We need the part that closes the underside of a small steering servo for RC cars and keeps splashes out. Take the middle of the base as zero, z up.

The case above ends at z 5.0, with an outline of 40.0 x 19.6. Its room is round-ended: radius 8.4 about centres at x ±10.2. A 0.8 mm rubber cord seals the joint.

Four screws, 2 x 30 with heads 3.5 x 0.8 and plain shanks, threaded only over the last 8 mm, come from below at x ±17.95, y ±7.75. They form threads between z 26.6 and 34.5. Water mustn't pass them, and the heads mustn't stand below the base.

Inside lies a circuit board 14.6 wide and 0.8 thick, underside at z 2.4, with pins down to 1.9. The motor above it (15.5 across, at x 9.8) holds that end; the other end needs support. At the -x end a rubber grommet has a flange 7.6 wide above the joint and a foot reaching down to z 1.5. Yearly need: 50,000.

The cover is a shallow tray, injection moulded in PA6-GF30. Its floor is 1.0 mm thick, which leaves 0.9 under the board's pins. Short ribs at x -10 and -6 rise to 2.4 and carry the board's free end.

A lip 0.6 high enters the case's room with 0.05 play and locates the cover. It is left out beside the motor and at the grommet, where it would be in the way. Outside it runs a groove 1.05 x 0.6 for the cord: 25% squeeze, 80% filled.

The cord runs inside the screws. It shuts their holes off from the room, but doesn't keep water from passing the heads, so each screw has a seal of its own. Above each head is a gland for a ring of 0.6 cord, 0.46 wide from shank to wall.

The heads bear at z 1.2. Their lower faces are then at 0.4, above the base, and the screw tips reach 31.2, 4.6 mm into the holes where they form their threads. The corners are relieved by 0.9 mm round the heads.

The model, in FreeCAD:

```python
"""Bottom cover."""

import math
import FreeCAD as App
import Part
from FreeCAD import Vector

CASE_L = 40.4
CASE_W = 20.0
CORNER_R = 1.2
LOWER_SEAM = 5.0
UPPER_SEAM = 26.6
INSIDE_R = 0.4
DRAFT = 0.6
SLEEVE_DRAFT = 0.5  # the middle case narrows downward, to leave a two-plate mould
LOWER_INSET = (UPPER_SEAM - LOWER_SEAM) * math.tan(math.radians(SLEEVE_DRAFT))
END_SPAN = CASE_L - CASE_W  # between the centres of the rooms' round ends
LOWER_ROOM_R = 8.4
LIP_PLAY = 0.05
LOWER_LIP_R = LOWER_ROOM_R - LIP_PLAY
LOWER_LIP_H = 0.6
GROOVE_W = 1.05
GROOVE_DEPTH = 0.6
SCREW_X, SCREW_Y = 17.95, 7.75  # case screws
SCREW_D = 2.0
SCREW_HEAD_D = 3.5
SCREW_HOLE = 2.2
SCREW_SEAT = 1.2
SMALL_CORD, SMALL_GLAND = 0.6, 0.46  # rings under the screw heads
DECK_TOP = 23.9
DECK_T = 2.3
DECK_UNDER = DECK_TOP - DECK_T
TRAY_R, TRAY_FLOOR, MOTOR_ROOM, LIP_GAP = 7.55, 1.0, 0.15, 10.0
RELIEF_L, RELIEF_W, RELIEF_H, BASE_R = 4.2, 4.6, 0.9, 0.8
LEDGE_X, LEDGE_W, LEDGE_REACH = (-10.0, -6.0), 1.0, 1.4  # ribs that the board lies on
OUTPUT_CENTRES, MOTOR_CENTRES = 11.0, 9.0  # along x, from the gear pin between them to the output shaft and to the motor
OUTPUT_X = -END_SPAN / 2
CENTRE_X = OUTPUT_X + OUTPUT_CENTRES
MOTOR_X = CENTRE_X + MOTOR_CENTRES
MOTOR_D = 15.5
MOTOR_L = 18.0
TERMINAL_H = 0.4
BOARD_T = 0.8
BOARD_TOP = DECK_UNDER - MOTOR_L - TERMINAL_H
BOARD_Z = BOARD_TOP - BOARD_T
FLANGE_W = 7.6
SCREWS = [(sx * SCREW_X, sy * SCREW_Y) for sx in (-1, 1) for sy in (-1, 1)]


def line(a, b):
    return Part.LineSegment(a, b).toShape()


def arc(a, b, c):
    return Part.Arc(a, b, c).toShape()


def stadium(r, z):
    """The round-ended outline of the rooms, lips and seal grooves."""
    x = END_SPAN / 2
    return Part.Wire([
        line(Vector(-x, -r, z), Vector(x, -r, z)),
        arc(Vector(x, -r, z), Vector(x + r, 0, z), Vector(x, r, z)),
        line(Vector(x, r, z), Vector(-x, r, z)),
        arc(Vector(-x, r, z), Vector(-x - r, 0, z), Vector(-x, -r, z)),
    ])


def rounded_rectangle(length, width, r, z):
    x, y = length / 2, width / 2
    k = r * (1 - math.sqrt(0.5))
    return Part.Wire([
        line(Vector(-x + r, -y, z), Vector(x - r, -y, z)),
        arc(Vector(x - r, -y, z), Vector(x - k, -y + k, z), Vector(x, -y + r, z)),
        line(Vector(x, -y + r, z), Vector(x, y - r, z)),
        arc(Vector(x, y - r, z), Vector(x - k, y - k, z), Vector(x - r, y, z)),
        line(Vector(x - r, y, z), Vector(-x + r, y, z)),
        arc(Vector(-x + r, y, z), Vector(-x + k, y - k, z), Vector(-x, y - r, z)),
        line(Vector(-x, y - r, z), Vector(-x, -y + r, z)),
        arc(Vector(-x, -y + r, z), Vector(-x + k, -y + k, z), Vector(-x + r, -y, z)),
    ])


def case_outline(z, inset=0.0):
    return rounded_rectangle(CASE_L - 2 * inset, CASE_W - 2 * inset, CORNER_R - inset, z)


def prism(outline, height):
    return Part.Face(outline).extrude(Vector(0, 0, height))


def band(inner, outer, z, height):
    return prism(stadium(outer, z), height).cut(prism(stadium(inner, z), height))


def rim(part, z):
    """The edges of the flat face at height z."""
    return [e for e in part.Edges if abs(e.CenterOfMass.z - z) < 1e-4]


def room(r, mouth, floor):
    """The drafted hollow of a moulding, from its mouth to a floor with rounded edges."""
    floor_r = r - abs(mouth - floor) * math.tan(math.radians(DRAFT))
    hollow = Part.makeLoft([stadium(r, mouth), stadium(floor_r, floor)], True, True)
    return hollow.makeFillet(INSIDE_R, rim(hollow, floor))


base_inset = LOWER_INSET + LOWER_SEAM * math.tan(math.radians(DRAFT))
cover = Part.makeLoft([case_outline(LOWER_SEAM, LOWER_INSET), case_outline(0, base_inset)], True, True)
cover = cover.makeFillet(BASE_R, rim(cover, 0))

# Corner reliefs
relief = prism(rounded_rectangle(2 * RELIEF_L, 2 * RELIEF_W, 1.5, 0), RELIEF_H)
cover = cover.cut([relief.translated(Vector(sx * CASE_L / 2, sy * CASE_W / 2, 0))
                   for sx in (-1, 1) for sy in (-1, 1)])

# Tray, locating lip and groove of the lower seam ring; the lip is left off beside the motor and at the grommet
lip_top = LOWER_SEAM + LOWER_LIP_H
lip = prism(stadium(LOWER_LIP_R, LOWER_SEAM), LOWER_LIP_H)
lip = lip.makeChamfer(0.2, rim(lip, lip_top))
cover = cover.fuse(lip).removeSplitter()
cover = cover.cut(room(TRAY_R, lip_top, TRAY_FLOOR))
cover = cover.cut(Part.makeCylinder(MOTOR_D / 2 + MOTOR_ROOM, LOWER_SEAM, Vector(MOTOR_X, 0, BOARD_Z)))
cover = cover.cut(band(LOWER_LIP_R, LOWER_LIP_R + GROOVE_W, LOWER_SEAM - GROOVE_DEPTH, GROOVE_DEPTH))
cover = cover.cut(Part.makeBox(CASE_W / 2, FLANGE_W + 0.4, LOWER_LIP_H,
                               Vector(-CASE_L / 2 - CASE_W / 4, -(FLANGE_W + 0.4) / 2, LOWER_SEAM)))
cover = cover.cut(Part.makeBox(LIP_GAP, CASE_W, LOWER_LIP_H,
                               Vector(MOTOR_X - LIP_GAP / 4, -CASE_W / 2, LOWER_SEAM)))

# Ribs that carry the board's free end
ribs = []
for x in LEDGE_X:
    for side in (-1, 1):
        y = side * (2 * TRAY_R - LEDGE_REACH + 0.4) / 2
        ribs.append(Part.makeBox(LEDGE_W, LEDGE_REACH + 0.4, BOARD_Z - TRAY_FLOOR,
                                 Vector(x - LEDGE_W / 2, y - (LEDGE_REACH + 0.4) / 2, TRAY_FLOOR)))
cover = cover.fuse(ribs).removeSplitter()

# Screw holes with counterbores and glands
for x, y in SCREWS:
    at = Vector(x, y, 0)
    cover = cover.cut(Part.makeCylinder(SCREW_HOLE / 2, LOWER_SEAM, at))
    cover = cover.cut(Part.makeCylinder(SCREW_HEAD_D / 2 + 0.05, SCREW_SEAT, at))
    cover = cover.cut(Part.makeCylinder(SCREW_D / 2 + SMALL_GLAND, SCREW_SEAT + SMALL_CORD + 0.15, at))

result = cover.removeSplitter()
Part.show(result)
```
